An outdoor control box has a folded lid that a technician opens for service, and this part keeps dust and jets of water out of the joint. The lid is 460 mm long; along its sides it has flat flanges from 173 to 192 mm off the middle line, but at its ends only the bare edge of 1.5 mm sheet comes down on the box's flat deck, whose opening is about 406 × 320 mm. Toward the negative end, the deck beside the opening stops level with the lid's end, 230 mm from the middle; beyond that it is only 319 mm wide. Loose spacers of 8 mm diameter set the joint to 2 mm; they stand 184 mm to either side, at −205, 5 and 215 mm from the lid's middle, and screw heads of 9.5 mm at −113 and 117 mm on the same lines must stay free. The yearly need is 600.

The joint is fixed at 2 mm, so I choose 3 mm closed-cell sponge rubber. Squeezed by a third, it takes up the unevenness of folded sheet and recovers when the lid is opened. A steel-rule die cuts it in one piece, without joints at the corners.

Outside it is 465 × 383 mm, inside 436 × 326 mm, so it lies on the deck all round the opening. Only at the two corners of the negative end do its outer 2.5 mm hang over the deck's edge; there the lid presses it on the deck's last 1.5 mm. At the ends the strip is 14.5 mm wide, and the lid's thin edge lands 2.5 mm from its outer side, with rubber on both sides of it.

The six spacer holes are 7.6 mm. Stretched over the 8 mm spacers, they keep these loose rings in the gasket while the lid goes on.

Round the four screw heads there are notches 11.5 mm wide, open to the outside. They leave 15 mm of unbroken rubber toward the box. With 1 mm of play round the heads, they also keep the gasket in place until the lid's screws are in.

The model, in FreeCAD:

```python
"""Lid gasket."""

import math
import FreeCAD as App
import Part
from FreeCAD import Vector

GASKET = 3
GASKET_GRIP = 0.95  # the gasket's holes are stretched over the spacers
NUT_Y = 184
LID_X = 775
LID_L = 460
LID_W = 346
DECK_Y = 192
SPACER_D = 8
LID_SCREWS = (570, 780, 990)
BOX_SCREWS = (662, 892)
UP = Vector(0, 0, 1)


def on_box(points, z):
    return [Vector(x - LID_X, y, z) for x, y in points]


def both_rails(xs):
    return [(x, s * NUT_Y) for x in xs for s in (1, -1)]


def rounded_plate(length, width, height, radius):
    plate = Part.makeBox(length, width, height, Vector(-length / 2, -width / 2, 0))
    corners = [e for e in plate.Edges if e.BoundBox.ZLength > height / 2]
    return plate.makeFillet(radius, corners)


def slot(separation, width, height):
    """Upright slot along y, centred on the origin."""
    y, r = separation / 2, width / 2
    wire = Part.Wire([
        Part.Arc(Vector(-r, -y, 0), Vector(0, -y - r, 0), Vector(r, -y, 0)).toShape(),
        Part.LineSegment(Vector(r, -y, 0), Vector(r, y, 0)).toShape(),
        Part.Arc(Vector(r, y, 0), Vector(0, y + r, 0), Vector(-r, y, 0)).toShape(),
        Part.LineSegment(Vector(-r, y, 0), Vector(-r, -y, 0)).toShape(),
    ])
    return Part.Face(wire).extrude(UP * height)


def lid_notches(part, z, depth, hole):
    """Lid and gasket leave the box's own screws free."""
    notch = slot(12, 11.5, depth)
    notches = [notch.translated(p + Vector(0, math.copysign(6, p.y), 0)) for p in on_box(both_rails(BOX_SCREWS), z)]
    holes = [Part.makeCylinder(hole / 2, depth, p, UP) for p in on_box(both_rails(LID_SCREWS), z)]
    return part.cut(notches + holes)


gasket = rounded_plate(LID_L + 5, 2 * DECK_Y - 1, GASKET, 3)
gasket = gasket.cut(rounded_plate(LID_L - 24, LID_W - 20, GASKET, 6))
gasket = lid_notches(gasket, 0, GASKET, SPACER_D * GASKET_GRIP)

result = gasket
Part.show(result)
```
